Background: the main window of a drone's camera head is a coated glass disc, which needs a mount in the head's plastic front. Datum: the lens axis and the head's front face, in mm.
- Front wall: 2.4 thick, with a Ø76.1 hole. The head is 104 wide there, its edges rounded by 3.
- Glass: Ø68 × 2, bonded in from the front; its face should be guarded against knocks.
- Zoom lens: Ø49, its tip 2 behind the front face. The glass must stand clear ahead of it, and the view stay free.
- The head tilts about an axis 50 behind the face and 32 below the lens axis; nothing may reach further than 108 from that axis.
- Rain and dust must stay out.
- Needed: 60 a year.

All its surfaces are round about the lens axis, so the mount is turned from 6061-T6 tube. One chucking keeps the glass seat true to the spigot.

The spigot, Ø76 × 2.4 mm, fills the hole in the wall and centres the part. A Ø98 mm flange covers the flat of the head's front up to its rounded edge, and gives the bond a wide ring that keeps water out.

From the flange, which is 2 mm thick at its rim, a cone rises to Ø74 mm, 10 mm ahead of the face. The glass lies there in a seat of Ø68.2 mm, 4 mm deep. Being 2 mm thick, it stays 2 mm below the metal rim, which takes the knocks. Its back is 8 mm ahead of the lens.

The shoulder behind the glass is 2 mm wide and leaves a Ø64 mm opening for the Ø49 mm lens. The flange's edge swings at about 96 mm, inside the 108 allowed.

The model, in CadQuery:

```python
"""Lens bezel."""

import cadquery as cq

HEAD_WALL = 2.4
BEZEL_D = 98
BEZEL_H = 10
LENS_D = 68


def turned(*profile):
    """A solid of revolution about z, from its corners (radius, z)."""
    return cq.Workplane("XZ").polyline(profile).close().revolve(360, (0, 0), (0, 1))


BEZEL_SPIGOT_D = 76
BEZEL_OUTSIDE = [(BEZEL_SPIGOT_D / 2, -HEAD_WALL), (BEZEL_SPIGOT_D / 2, 0), (BEZEL_D / 2, 0), (BEZEL_D / 2, 2), (LENS_D / 2 + 3, BEZEL_H)]
BEZEL_INSIDE = [(LENS_D / 2 + 0.1, BEZEL_H), (LENS_D / 2 + 0.1, BEZEL_H - 4), (LENS_D / 2 - 2, BEZEL_H - 4), (LENS_D / 2 - 2, -HEAD_WALL)]

result = turned(*BEZEL_OUTSIDE, *BEZEL_INSIDE)
```
